One jaw of an air gripper is carried and driven by this lever, which also drives the opposite lever; 400 a year. It swings from 17.5° outward to 3° inward on a greased 4 mm dowel (the datum, y up, x outward) in a slot 3.035 mm wide whose floor is 9 mm below. Through a window in that floor, 2.4 to 11.6 mm inboard, it must reach a hardened yoke with a 6.06 mm wide notch, 21 mm below the dowel, that moves from 11.1 to 3.7 mm inboard with up to 251 N; the opposite lever turns 14 mm inboard and offers a 6 mm round knuckle, 7.1 mm from its own pivot and on the line between pivots at mid-swing, loaded with 380 N. The jaw has a 3.02 mm slit with its floor at y = 27 mm and two M4 screws at x = 1.2, y = 12 and 23 mm.

All the work happens in one plane, so the lever is a flat 3 mm plate: laser-cut 16MnCr5, with tail and socket milled, then case-hardened and ground. The hard case is needed because the knuckle's 380 N on a 3 mm width gives about 1,200 MPa of contact pressure.

The tail ends in a 6 mm round head, 22 mm from the pivot, which can roll and slide in the notch as the lever turns. Above the head the tail is cranked inboard to pass the window.

The socket faces the other pivot, and its floor is 3.75 mm from this one. That clears the knuckle by 0.14 mm at mid-swing and leaves 1.7 mm of steel to the bore. A horn over the socket presses the knuckle down to grip. The socket's 0.06 mm of play lies all on the opening flank, so the jaws close centrally.

The arm is 8.9 mm wide and ends in a ground seat at 27 mm, with small lead-ins for the slit.

The model, in CadQuery:

```python
"""Drive lever."""

from math import asin, atan2, cos, degrees, hypot, radians, sin, tan
import cadquery as cq

PIVOT_X = 7
MOUTH = 0.3  # lead-in chamfer of the pivot bore and the socket
STROKE = 8.2  # of the yoke between its end stops; the jaws' lips meet 0.8 before its end, of which play and bending take 0.3
CROWN_D = 6  # the tail's head and the follower's knuckle: 990 and 1220 MPa at 8 bar, on cases that endure 1500
CROWN_PLAY = 0.06  # notch and socket are ground to suit the hardened crowns
NOTCH_W = CROWN_D + CROWN_PLAY  # of the yoke's notch and the drive lever's socket
OPEN = 17.5  # each jaw's lean when open
LEVER_T = 3
LEVER_BORE = 4.03  # ground, runs greased on the pivot pin
BACK = 6.2  # the back of lever and jaw
ARM_IN = -2.7
ARM_TOP = 27  # ground, the jaw's seat
ARM_R = 1
ROOT_R = 2.5
ARM_LEAD = 0.3  # lead-in on the faces of the arm's end
ARM_LEAD_ANGLE = 20
SCREW_X = 1.2
SCREW_AT = (12, 23)
LEVER_HOLE_D = 4.1
HUB_R = 5.4
SOCKET_FLOOR = 3.75  # from the pivot
SOCKET_R = 2.8
SOCKET_MOUTH = 8
HORN_ROOT = 6.3  # the horn over the socket presses the knuckle down to grip
HORN_W = 5  # from the socket's middle
TAIL_L = 22  # from the pivot to the middle of its head
TAIL_IN = [(-9.1, -9), (-7, -15.5), (-7, -20)]  # 4.8 wide in the window; 330 MPa of tension at 8 bar
TAIL_OUT = [(-2.8, -20), (-3, -15), (-4.1, -7.6)]
TAIL_R = 3
JAW_TIP = 51.5
LIP_X = -4.3
SHUT = degrees(asin(PIVOT_X / hypot(LIP_X, JAW_TIP)) + atan2(LIP_X, JAW_TIP))  # each jaw's lean inward when the lips meet
SWING = OPEN + SHUT  # 20.5 degrees
MESH_AT = 180 + OPEN - SWING / 2  # knuckle and socket lie between the pivots at half stroke
TAIL_LEAN = degrees(asin((PIVOT_X + STROKE / 2) / TAIL_L))  # from upright, with the jaws open


def polar(r, angle):
    return r * cos(radians(angle)), r * sin(radians(angle))


def mesh(out, up=0):
    """A point of a lever: so far from the pivot toward the other lever, and so far above that line."""
    return polar(hypot(out, up), MESH_AT - degrees(atan2(up, out)))


HEAD = polar(TAIL_L, 270 + OPEN - TAIL_LEAN)


def corners(body, *points):
    """The upright edges of a body that lie nearest to the points."""
    edges = body.edges("|Z").vals()
    return body.newObject(
        [min(edges, key=lambda e: hypot(e.Center().x - x, e.Center().y - y)) for x, y in points]
    )


def drive_blank():
    """Arm, hub, the socket under its horn, and the tail with its round head."""
    heel, root = (BACK, TAIL_OUT[-1][1]), (ARM_IN, HORN_ROOT)
    horn, chin = mesh(SOCKET_MOUTH, HORN_W), mesh(SOCKET_MOUTH, -HORN_W)
    blank = (
        cq.Workplane("XY")
        .workplane(offset=-LEVER_T / 2)
        .polyline([heel, (BACK, ARM_TOP), (ARM_IN, ARM_TOP), root, horn, chin, *TAIL_IN, *TAIL_OUT])
        .close()
        .extrude(LEVER_T)
    )
    blank = corners(blank, (BACK, ARM_TOP), (ARM_IN, ARM_TOP), horn).fillet(ARM_R)
    blank = corners(blank, heel).fillet(HUB_R)
    blank = corners(blank, root, TAIL_OUT[-1]).fillet(ROOT_R)
    blank = corners(blank, chin, *TAIL_IN[:-1], TAIL_OUT[1]).fillet(TAIL_R)

    head = cq.Workplane("XY", origin=(*HEAD, 0)).cylinder(LEVER_T, CROWN_D / 2)
    blank = blank.union(head)
    blank = corners(blank, TAIL_IN[-1], TAIL_OUT[0]).fillet(ROOT_R)

    drop = -CROWN_PLAY / 2  # all the play lies on the opening flank, so that the jaws grip centrally
    socket = (
        cq.Workplane(cq.Plane((*mesh(SOCKET_FLOOR, drop), 0), (*polar(1, MESH_AT), 0), (0, 0, 1)))
        .box(2 * NOTCH_W, NOTCH_W, 2 * LEVER_T, centered=(False, True, True))
        .edges("|Z")
        .fillet(SOCKET_R)
    )
    blank = blank.cut(socket)
    return corners(blank, *[mesh(SOCKET_MOUTH, way * NOTCH_W / 2) for way in (-1, 1)]).chamfer(MOUTH)


# lead-in for the jaw's slit
lead = ARM_LEAD / tan(radians(ARM_LEAD_ANGLE))
lead_in = (
    cq.Workplane("YZ")
    .polyline([
        (ARM_TOP + lead, LEVER_T / 2 - 2 * ARM_LEAD),
        (ARM_TOP + lead, LEVER_T / 2 + ARM_LEAD),
        (ARM_TOP - 2 * lead, LEVER_T / 2 + ARM_LEAD),
    ])
    .close()
    .extrude(2 * BACK, both=True)
)

plate = (
    drive_blank()
    .cut(lead_in)
    .cut(lead_in.mirror("XY"))
    .faces(">Z")
    .workplane(origin=(0, 0, LEVER_T / 2))
    .cskHole(LEVER_BORE, LEVER_BORE + 2 * MOUTH, 90)
    .pushPoints([(SCREW_X, at) for at in SCREW_AT])
    .hole(LEVER_HOLE_D)
)

result = plate
```
